Under each motor of a farm drone hang plugs, leads and a tube clamp that need cover from rain, mud and flying granules. 2,000 covers a year.

Datum: the motor's axis at the arm tube's height, x outboard, z up.

- Motor mount: 80 mm wide, its top at z = 35. Inboard of the clamp it runs on to x = -139 as a plate 6 mm thick. Two M4 threads open downward at (-22, ±35.5), z = 0.5.
- Arm tube: 50 mm, coming from inboard. Its clamp spans x = -114 to -58 and reaches 29 mm below the tube's axis and 39 mm to each side. Its screw heads, at y = ±33, reach down to z = -14.
- Leads loop out to x = 66 and y = ±50.
- Motor: its base is 150 mm across at z = 35, and its rotating ring starts at z = 42. It draws cooling air from below, through holes on a 51 mm radius.
- Lamp: snaps from below into a 20 mm hole at (48, 0); its flange is 38 mm across.
- Water must not collect. A dealer removes the cover with one hex key.

A thin shell with a complex outline, 2,000 times a year, is a job for injection moulding. PA6-GF30 is stiff and stands knocks. The wall is about 2 mm, and nowhere under 1.7 mm. Both flanks bend inward at z = -14 on the outside. With the inside's bend at the same height, the wall there would thin to 0.9 mm, which is too weak for knocks, so the inside bends at z = -12.7. The inboard wall would thin to 1.3 mm at the floor, so its inside stands 0.7 mm further outboard there.

The shell is a tub, open at the top. It is 77 mm in radius round the motor and narrows toward the tube, and its sides taper downward so that it leaves the mould. Its rim ends at z = 35, 7 mm under the rotating ring. The floor's inside lies at z = -31.5, 2.5 mm below the clamp.

Two hollow bosses reach up to the mount. The screw heads sit deep inside them on a 3 mm floor, so short M4 screws do.

A closed tub would starve the motor of air, so two notches, 18 mm deep and narrowing from 15 mm at the rim to 12 mm at the foot, are cut into the rim at ±62°. Beside the mount the tub is also open upward, in a gap up to 19 mm wide on each side. Rain falls in there, beside the clamp and leads, and runs to the drain. An 8 mm hole in each flank vents the inboard end. A 6 mm hole in the floor drains it, and the lamp has its 20 mm hole. The inboard wall is cut away round the tube and mount.

The model, in CadQuery:

```python
"""Pod cover."""

import math
import cadquery as cq

CLEAR = {3: 3.4, 4: 4.5, 5: 5.5, 6: 6.6, 8: 8.2}
INSIDE_R = 1.3
MOUNT_TOP = 35
MOUNT_TAIL = 6
CLAMP_END = -114
CLAMP_GAP = 0.5
POD_SCREWS = [(-22, -35.5), (-22, 35.5)]
POD_R, POD_BOTTOM, POD_WALL, LAMP_X = 77, -33.5, 2, 48
POD_INLETS, POD_INLET, POD_VENT = (-62, 62), (16, 18), (-100, 12, 8)  # notches in the rim: angles, width (5 above the rim) and depth; holes in the flanks: x, z, diameter


def sin(degrees):
    return math.sin(math.radians(degrees))


def cos(degrees):
    return math.cos(math.radians(degrees))


def tan(degrees):
    return math.tan(math.radians(degrees))


def polar(r, degrees, about=(0, 0)):
    return (about[0] + r * cos(degrees), about[1] + r * sin(degrees))


def both_sides(half):
    """Corners on the +x side, rising in y, and their mirror images."""
    return [*half, *[(-x, y) for x, y in reversed(half)]]


def strung(circles, inset=0, z=0):
    """The wire that a string makes round circles (x, y, radius), given anticlockwise."""
    discs = [(x, y, r - inset) for x, y, r in circles]
    normals = [math.degrees(math.atan2(b[1] - a[1], b[0] - a[0]) - math.acos((a[2] - b[2]) / math.dist(a[:2], b[:2]))) for a, b in zip(discs, discs[1:] + discs[:1])]
    on = lambda c, angle: polar(c[2], angle, c)
    string = cq.Workplane("XY", origin=(0, 0, z)).moveTo(*on(discs[0], normals[-1]))
    for k, c in enumerate(discs):
        sweep_angle = (normals[k] - normals[k - 1]) % 360
        string = string.threePointArc(on(c, normals[k - 1] + sweep_angle / 2), on(c, normals[k]))
        string = string.lineTo(*on(discs[(k + 1) % len(discs)], normals[k]))
    return string.wire().val()


def skin(*wires):
    """A solid ruled from wire to wire."""
    return cq.Workplane(obj=cq.Solid.makeLoft(list(wires), True))


def peg(x, y, z0, z1, d, angle=1):
    """A round boss, d across at its tip z1."""
    return cq.Workplane(obj=cq.Solid.makeCone(d / 2 + (z1 - z0) * tan(angle), d / 2, z1 - z0, cq.Vector(x, y, z0)))


def pod_body(t):
    """The outside, or with the wall t the inside, which bends higher and leans in more at the inboard end, so that the wall doesn't thin."""
    tail = CLAMP_END - 6
    plan = lambda x, r, half, end, corner: [(x, 0, r), (end + corner, half - corner, corner), (end + corner, corner - half, corner)]
    return skin(
        strung(plan(0, POD_R, 46, tail, 8), t, MOUNT_TOP + bool(t)),
        strung(plan(0, POD_R - 1, 45, tail + 1, 8), t, 0),
        strung(plan(4, POD_R - 8, 43, tail + 1.5, 8), t, -14 + 0.65 * t),
        strung(plan(LAMP_X - 18, 36, 20, tail + 2.5 + 0.35 * t, 8), t * 0.6, POD_BOTTOM + t),
    )


def pod_notch():
    """Room for the tube and the mount."""
    tail = MOUNT_TOP - MOUNT_TAIL
    return (
        cq.Workplane("YZ", origin=(CLAMP_END + 3, 0, 0))
        .polyline(both_sides([(25.5, -26), (28.4, tail - 2.5), (41, tail - 1.5), (42, tail + 14.5)]))
        .close()
        .extrude(-50)
        .edges("|X and <Z")
        .fillet(25)
        .edges("|X")
        .filter(lambda e: abs(e.Center().z - (tail - 2.5)) < 0.1)
        .fillet(2)
    )


def pod_inlets():
    (width, depth), rim = POD_INLET, MOUNT_TOP
    notch = (
        cq.Workplane("YZ", origin=(POD_R - 8, 0, 0))
        .polyline(both_sides([(width / 2 - 2, rim - depth), (width / 2, rim + 5)]))
        .close()
        .extrude(12)
        .edges("|X and <Z")
        .fillet(4)
    )
    return [notch.rotate((0, 0, 0), (0, 0, 1), a) for a in POD_INLETS]


drilled = True

cover = (
    pod_body(0)
    .cut(pod_body(POD_WALL))
    .edges()
    .filter(lambda e: abs(e.Center().z - (POD_BOTTOM + POD_WALL)) < 0.1)
    .fillet(INSIDE_R)
)
for x, y in POD_SCREWS:
    cover = cover.union(pod_body(1).intersect(peg(x, y, POD_BOTTOM, CLAMP_GAP, 12)))
for x, y in POD_SCREWS:
    cover = cover.cut(peg(x, y, POD_BOTTOM, CLAMP_GAP - 3, 8.5))
cover = cover.cut(cq.Workplane("XY", origin=(0, 0, CLAMP_GAP)).pushPoints(POD_SCREWS).circle(CLEAR[4] / 2).extrude(-3))
cover = cover.cut(cq.Workplane("XY", origin=(LAMP_X, 0, POD_BOTTOM)).circle(10).extrude(POD_WALL))
cover = cover.cut(cq.Workplane("XY", origin=(-80, 0, POD_BOTTOM)).circle(3).extrude(POD_WALL))  # drain
for notch in [pod_notch(), *pod_inlets()]:
    cover = cover.cut(notch)
if drilled:
    cover = cover.cut(cq.Workplane("XZ", origin=(POD_VENT[0], 0, POD_VENT[1])).circle(POD_VENT[2] / 2).extrude(POD_R, both=True))

result = cover
```
